At a robot arm's shoulder, this part joins the upper link to the gearhead shaft and turns in two ball bearings, 40 x 52 x 7 mm each, with inner rings 44.2 mm across. From the link's seating face as zero, the bearings fill 2 to 16 mm in a housing whose face is at 2; the 8 mm shaft, with a 3 mm key 16 mm long from 5 to 21, enters from the far side and ends at 3.5; the gearhead's pilot ends at 23. The link is a channel 22 mm wide with two M4 holes 30 mm apart in its 3 mm web, and the gearhead's four M3 screws, on a 28 mm circle with 5.7 mm heads reaching down to 18.4, must come out past the link; a key hole in the housing's side gives access at 18.5. Peak torque is 9 N m, reversing, and 50 are needed a year.

The key sets the material. The set screw's 4 mm hole takes 2.3 mm of the 13 mm straight flank, so at 9 N m the key presses with 9,000 / 4.6 / (10.7 x 1.2) = 152 MPa, reversing, and I choose 7075-T6.

Spigot and bore are turned in one set-up, so the link runs true to the shaft. The spigot is 39.97 mm, leaving a film for bonding the rings. A 43 mm step touches only the inner ring, and the 46 mm head behind it clears the housing by 0.5 mm.

A milled fork, 22.2 mm wide and 6 mm deep, holds the link by its edges, and two M4 threads pull it down. Beyond the bearings the hub narrows to 20 mm to pass inside the gearhead's screw heads. It carries the set screw at 18.5 mm.

Two 7 mm holes, 14 mm either side of the axis, pass the screw heads just outside the link. Turning the arm brings all four screws to them.

The part in CadQuery (millimetres):

```python
"""Arm root."""

import cadquery as cq

PITCH = {2.5: 0.45, 3: 0.5, 4: 0.7, 8: 1.25, 16: 1}
KEY_W = 3
KEYWAY = 1.4
PLAY, LEAD_IN = 0.2, 0.5
BOND = 0.03  # off a journal that is bonded into its bearing
GEAR_PCD = 28
SHAFT_D = 8
SHAFT_BORE = 8.02
HUB_D = 20
THIN_D = 40
THIN_T = 7
ROOT_D, ROOT_T, ROOT_CHEEK, ROOT_STEP_D, ROOT_STEP, ROOT_HUB_L = 46, 1.5, 6, 43, 2, 6
ROOT_SCREW, ROOT_THREAD, ROOT_ACCESS = 2.5, 11, 7
ROOT_SPIGOT_TOP = ROOT_STEP + 2 * THIN_T
ROOT_TOP = ROOT_SPIGOT_TOP + ROOT_HUB_L
BAR_W = 22
ROOT_SCREWS = (-15, 15)

ROOT_HOLES = [(x, 0) for x in ROOT_SCREWS]
ROOT_SCREW_Z = ROOT_SPIGOT_TOP + ROOT_SCREW

fork = (BAR_W + PLAY) / 2

root = (
    cq.Workplane("XY", origin=(0, 0, -ROOT_CHEEK))
    .circle(ROOT_D / 2)
    .extrude(ROOT_CHEEK + ROOT_T)
    .faces("<Z").edges().chamfer(LEAD_IN)
    .faces(">Z").workplane()
    .circle(ROOT_STEP_D / 2)
    .extrude(ROOT_STEP - ROOT_T)
    .faces(">Z").workplane()
    .circle((THIN_D - BOND) / 2)
    .extrude(ROOT_SPIGOT_TOP - ROOT_STEP)
    .faces(">Z").edges().chamfer(LEAD_IN)
    .faces(">Z").workplane()
    .circle(HUB_D / 2)
    .extrude(ROOT_HUB_L)
    .faces(">Z").edges().chamfer(LEAD_IN)
)

# fork for the bar
half = [(fork, 0), (fork, LEAD_IN - ROOT_CHEEK), (fork + LEAD_IN, -ROOT_CHEEK)]
root = root.cut(
    cq.Workplane("YZ")
    .polyline([(-y, z) for y, z in half] + half[::-1])
    .close()
    .extrude(ROOT_D, both=True)
)

# The bore for a gearhead's shaft, with its keyway toward +x.
root = (
    root.copyWorkplane(cq.Workplane("XY"))
    .circle(SHAFT_BORE / 2)
    .cutBlind(ROOT_TOP)
    .edges("%CIRCLE")
    .edges(cq.selectors.RadiusNthSelector(0))
    .chamfer(LEAD_IN)
)
root = root.cut(
    cq.Workplane("XY").box(
        SHAFT_D / 2 + KEYWAY, KEY_W, ROOT_TOP, centered=(False, True, False)
    )
)

root = (
    root.copyWorkplane(cq.Workplane("YZ", origin=(0, 0, ROOT_SCREW_Z)))
    .circle(4 / 2)
    .cutBlind(HUB_D / 2)
    .copyWorkplane(cq.Workplane("XY"))
    .pushPoints(ROOT_HOLES)
    .circle(4 / 2)
    .cutBlind(ROOT_THREAD)
    .copyWorkplane(cq.Workplane("XY"))
    .pushPoints(ROOT_HOLES)
    .circle((4 - PITCH[4]) / 2)
    .cutBlind(ROOT_SPIGOT_TOP)
    .copyWorkplane(cq.Workplane("XY", origin=(0, 0, -ROOT_CHEEK)))
    .pushPoints([(0, GEAR_PCD / 2), (0, -GEAR_PCD / 2)])
    .circle(ROOT_ACCESS / 2)
    .cutBlind(ROOT_CHEEK + ROOT_SPIGOT_TOP)
)

result = root
```
